Please design the piece that insulates the rear end of one stator tooth and holds its coil's two terminals. A motor has twelve teeth, 30° apart, so we need 480,000 a year.

Heights count from the end of the steel stack, radii from the motor's axis. The tooth is 11 mm wide between its shoe at 43.6 mm and its yoke at 52.6 mm. It has 1.6 mm holes on its centreline at 44.6 and 52.2 mm. The coil is 54 turns of 0.9 mm enamelled wire, pulled tight round the end, and builds up 7.9 mm high over it.

The terminals are brass pins, 1.2 mm thick and 8.5 mm long, 40.5 mm out along the tooth's centreline and 4.5 mm either side of it. They pass through a 1.6 mm circuit board whose underside lies at 12.5 mm. Below them a ring on the rotor, 80 mm across, turns up to a height of 3 mm. The winding runs at about 116 °C on 200 V.

The plastic has to stand the soldering of the pins and a winding at 116 °C. PPS with 40% glass stays stiff at both, and moulds well in thin walls.

The wire turns over a head 3.5 mm high with 1 mm radii, which spare its enamel. The head is hollow underneath, so its walls stay near 1.1 mm. Two cheeks keep the coil in place: the inner one is 10 mm high, the outer one 12.5 mm, level with the circuit board's underside. Their ends taper by 3° so that the mould's halves can shut on each other there. Two 1.5 mm pegs locate the piece in the stack.

The pins lie further in than the tooth, over the rotor. Two posts on the inner cheek reach in to them and end 5 mm above the stack, 2 mm clear of the turning ring. The plastic is moulded round 3.5 mm of each pin and locks into its waist, so the wire's pull can't draw it out.

The model, in CadQuery:

```python
"""Rear insulator. The front insulator with two posts, moulded round the coil's terminal pins; they hang behind the rotor."""

import math
import cadquery as cq

DRAFT = 1.5
TOOTH_W = 11
SHOE_X = 43.6
YOKE_X = 52.6
HEAD_H, HEAD_R, HEAD_WALL, CHEEK_T, CHEEK_H, CHEEK_W, CHEEK_DRAFT = 3.5, 1, 1.1, (1.15, 0.9), (10, 12.5), (22, 27.6), 0.6
CHEEK_R, CHEEK_TAPER = 2, 3  # the mould's halves shut on each other along the cheeks' tapered ends
PEG_X = (44.6, 52.2)
PEG_D = 1.5
PEG_L = 2
POST_W, POST_FOOT, TERMINAL_X, TERMINAL_Y, TERMINAL_D, TERMINAL_L, TERMINAL_DEPTH, TERMINAL_WAIST = 3.4, 5, 40.5, 4.5, 1.2, 8.5, 3.5, 0.9


def lean(height, angle=DRAFT):
    return height * math.tan(math.radians(angle))


TERMINAL_FEET = [(TERMINAL_X, side * TERMINAL_Y, CHEEK_H[0] - TERMINAL_DEPTH) for side in (-1, 1)]


def cheek_planes():
    """The faces of the inner and the outer cheek toward the coil; each leans away from it, and its normal points into the cheek."""
    return [
        cq.Plane(origin=(x, 0, 0), xDir=(0, way, 0), normal=(way, 0, -lean(1, CHEEK_DRAFT)))
        for x, way in ((SHOE_X, -1), (YOKE_X, 1))
    ]


def cheek(k):
    """The inner (0) or outer (1) cheek, drawn out behind its face toward the coil."""
    plane, half, high = cheek_planes()[k], CHEEK_W[k] / 2, CHEEK_H[k]
    way = math.copysign(1, plane.zDir.x)
    foot, top = half - lean(0.1, CHEEK_TAPER), half - lean(high + 0.1, CHEEK_TAPER)
    outline = cq.Workplane(plane).polyline([(-foot, 0), (foot, 0), (top, high), (-top, high)]).close().val()
    face = cq.Face.makeFromWires(outline)
    face = face.fillet2D(CHEEK_R, [v for v in face.Vertices() if v.Z > high / 2])
    return cq.Workplane(obj=cq.Solid.extrudeLinear(face, cq.Vector(way * CHEEK_T[k], 0, 0)))


def make_front_insulator():
    """Caps one end of a tooth: a hollow head that the wire turns over, two cheeks and two pegs; z = 0 is the end of the stack."""
    middle = ((SHOE_X + YOKE_X) / 2, 0, 0)
    rib = PEG_D + 0.1
    pocket_w = (TOOTH_W - 2 * HEAD_WALL - rib) / 2
    hollow = (
        cq.Sketch()
        .rarray(1, pocket_w + rib, 1, 2)
        .rect(YOKE_X - SHOE_X, pocket_w)
        .reset()
        .vertices()
        .fillet(0.6)
    )
    pockets = (
        cq.Workplane("XY", origin=middle)
        .placeSketch(hollow)
        .extrude(HEAD_H - HEAD_WALL, taper=DRAFT)
        .faces(">Z")
        .edges()
        .fillet(0.4)
    )
    part = (
        cq.Workplane("XY", origin=middle)
        .box(YOKE_X - SHOE_X + 1, TOOTH_W, HEAD_H, centered=(True, True, False))
        .edges("|X and >Z")
        .fillet(HEAD_R)
        .union(cheek(0))
        .union(cheek(1))
        .cut(pockets)
    )
    for x in PEG_X:
        peg = cq.Solid.makeCone(PEG_D / 2, PEG_D / 2 - lean(PEG_L, 1), PEG_L, cq.Vector(x, 0, 0), cq.Vector(0, 0, -1))
        part = part.union(cq.Workplane(obj=peg))
    return part


def make_terminal_pin():
    """The plastic locks into its waist."""
    r, waist, middle = TERMINAL_D / 2, TERMINAL_WAIST / 2, TERMINAL_DEPTH / 2
    return (
        cq.Workplane("XZ")
        .polyline([
            (0, 0), (r, 0), (r, middle - 0.7), (waist, middle - 0.4), (waist, middle + 0.4),
            (r, middle + 0.7), (r, TERMINAL_L - 0.3), (waist, TERMINAL_L), (0, TERMINAL_L),
        ])
        .close()
        .revolve(360, (0, 0, 0), (0, 1, 0))
    )


inner, outer = TERMINAL_X - POST_W / 2, SHOE_X - CHEEK_T[0] + 0.3
top = cheek_planes()[0].toWorldCoords((0, CHEEK_H[0])).z
post = (
    cq.Workplane("XY", origin=((inner + outer) / 2, 0, top))
    .placeSketch(cq.Sketch().rect(outer - inner, POST_W).vertices().fillet(0.5))
    .extrude(POST_FOOT - top, taper=CHEEK_DRAFT)
)

part = make_front_insulator()
for side in (-1, 1):
    part = part.union(post.translate((0, side * TERMINAL_Y, 0)))
for foot in TERMINAL_FEET:
    part = part.cut(make_terminal_pin().translate(foot))

result = part
```
